This is the core of a robot vacuum's brush roller: soft TPE blades on a sleeve of 19 mm outside diameter are moulded onto it, and two rows of bristles are welded to the outside of that sleeve. Along the roller's axis, measured from its middle, a driving hexagon 6.8 mm across flats reaches in from +85 to +76, and at the other end a 6 × 13 × 5 ball bearing lies between −82 and −77, with the frame's parts beginning at −83 and, round a notch for the hexagon, at +82.8. It turns at 1,350 rpm and takes up to 0.13 N m through the hexagon, among dust and damp hair; plan for 500,000 a year.

The tube needs a torque socket, a bearing seat and a surface to which TPE can be moulded, so I choose injection-moulded ABS. An extruded tube would need both ends made separately.

It is 16 in diameter, which leaves 1.5 of rubber under the 19 sleeve, and runs from −82 to +82.5. The driven end clears the frame's wall by only 0.3, so the length of 164.5 is toleranced +0/−0.4. The bearing's seat is 12.96, a light press on 13, and 5 deep against a shoulder. From there the bore starts at 11.5 and narrows at half a degree, so that its long core draws; the wall grows from 2.2 to about 3.5.

The hexagonal socket is 7.0 across at its mouth and 8 deep. It holds 6.5 of the hexagon and leaves 1.5 free beyond its tip, so the drive never bottoms. A 2 mm web parts socket and bore, and keeps dirt out of the tube.

CAD program (build123d, mm):

```python
"""Roller tube. A hexagon socket at the driven end, and a bearing seat with a shoulder at the other."""

import math
from build123d import *

WALL = 2
DRAFT = 0.6
HEX = 6.8
ROLLER_HALF = 82
TUBE_D = 16
TUBE_BORE = 11.6
ROLLER_BEARING = (6, 13, 5)
TUBE_END = ROLLER_HALF + 0.5
SOCKET_FLOOR = 74.5


def discs(points, d):
    with BuildSketch() as s:
        with Locations(*points):
            Circle(d / 2)
    return s.sketch


def disc(r, centre=(0, 0)):
    return discs([centre], 2 * r)


def hexagon(across):
    with BuildSketch() as s:
        RegularPolygon(across / 2, 6, major_radius=False)
    return s.sketch


def drafted(sketch, z0, z1, angle=DRAFT):
    """The sketch, lying at z0, drawn to z1 and narrowing on its way by the draft angle."""
    way, solids = (0, 0, math.copysign(1, z1 - z0)), []
    for face in (Pos(0, 0, z0) * sketch).faces():
        with BuildPart() as p:
            extrude(face, amount=abs(z1 - z0), dir=way)
            if angle:
                draft([f for f in p.faces() if abs(f.normal_at().Z) < 0.01], Plane((0, 0, z0), z_dir=way), angle)
        solids += p.solids()
    return Part(solids)


def pad(sketch, z0, z1, angle=DRAFT):
    add(drafted(sketch, z0, z1, angle))


def pocket(sketch, z0, z1, angle=DRAFT):
    add(drafted(sketch, z0, z1, angle), mode=Mode.SUBTRACT)


def holes(points, d, z0, z1):
    pocket(discs(points, d), z0, z1, 0)


with BuildPart() as p:
    pad(disc(TUBE_D / 2), -ROLLER_HALF, TUBE_END, 0)
    pocket(disc(TUBE_BORE / 2), -ROLLER_HALF, SOCKET_FLOOR - WALL, 0.5)
    holes([(0, 0)], ROLLER_BEARING[1] - 0.04, -ROLLER_HALF, ROLLER_BEARING[2] - ROLLER_HALF)
    pocket(hexagon(HEX + 0.2), TUBE_END, SOCKET_FLOOR, 0.5)

result = p.part
```
